We need the column that carries a robot's camera head and lidar above its base. Take the top of the 6 mm aluminium foot plate as zero height, and the column's axis as centre. The foot plate has a 12 mm drain hole on that axis. At 250 mm an 8 mm plate rests on the column. From it a bar 45 wide and 20 deep hangs down inside, to a height of 110. The bar's rear face lies 47 mm behind the axis and has four M6 threads, at 14 mm to each side and heights of 125 and 153. A driver reaches them from behind only.

The top weighs 15 kg, with its centre 450 mm up, and sees 3 g in any direction. Stay within 35 mm to each side, and 56 mm to the rear, where a computer stands. It is inside a cover, outdoors. 100 a year.

The column has to stand 15 kg at 3 g and take the hanging bar inside it. That calls for a closed tube, which also resists twist.

I choose stock rectangular tube, 60 × 100 × 3, in 6063-T6. It welds to the aluminium foot plate and needs only sawing to 250 mm and drilling. The 100 mm side runs fore and aft, which puts the rear wall's inner face at 47 mm, flat against the bar. Inside it is 54 wide, so the 45 mm bar has 4.5 mm to each side.

Sideways is the weak direction: 15 × 9.81 × 3 × 0.45 = 199 N m. On a section modulus of about 18,200 mm³ that is 11 MPa, well below even weld-softened 6063.

Four 6.6 mm holes go through the rear wall only. Their screws pull the wall on to the bar. Both ends stay open, so water leaves through the foot's drain.

CAD program (OpenSCAD, mm):

```openscad
// Mast tube.

$fn = 96;
eps = 0.01;

CLEAR_6 = 6.6;
MAST = [60, 100, 3];
MAST_R = 6;
MAST_CAP_T = 8;
TONGUE_SCREWS = [for (x = [-14, 14], z = [508, 536]) [x, z]];  // heights from the ground, 383 below the foot plate's top; the screws go in from behind, above the computer
SHELF_Z = 641;
DECK_Z = 385;
SHELL_T = 2;

FOOT_TOP = DECK_Z - SHELL_T;
MAST_L = SHELF_Z - MAST_CAP_T - FOOT_TOP;

w = MAST[0];
h = MAST[1];
wall = MAST[2];

module rounded_rectangle(w, h, r) {
    offset(r = r)
        square([w - 2 * r, h - 2 * r], center = true);
}

module mast() {
    difference() {
        linear_extrude(height = MAST_L)
            difference() {
                rounded_rectangle(w, h, MAST_R);
                rounded_rectangle(w - 2 * wall, h - 2 * wall, MAST_R - wall);
            }
        for (p = TONGUE_SCREWS)
            translate([p[0], h / 2 + eps, p[1] - FOOT_TOP])
                rotate([90, 0, 0])
                    cylinder(d = CLEAR_6, h = wall + 2 * eps);
    }
}

mast();
```
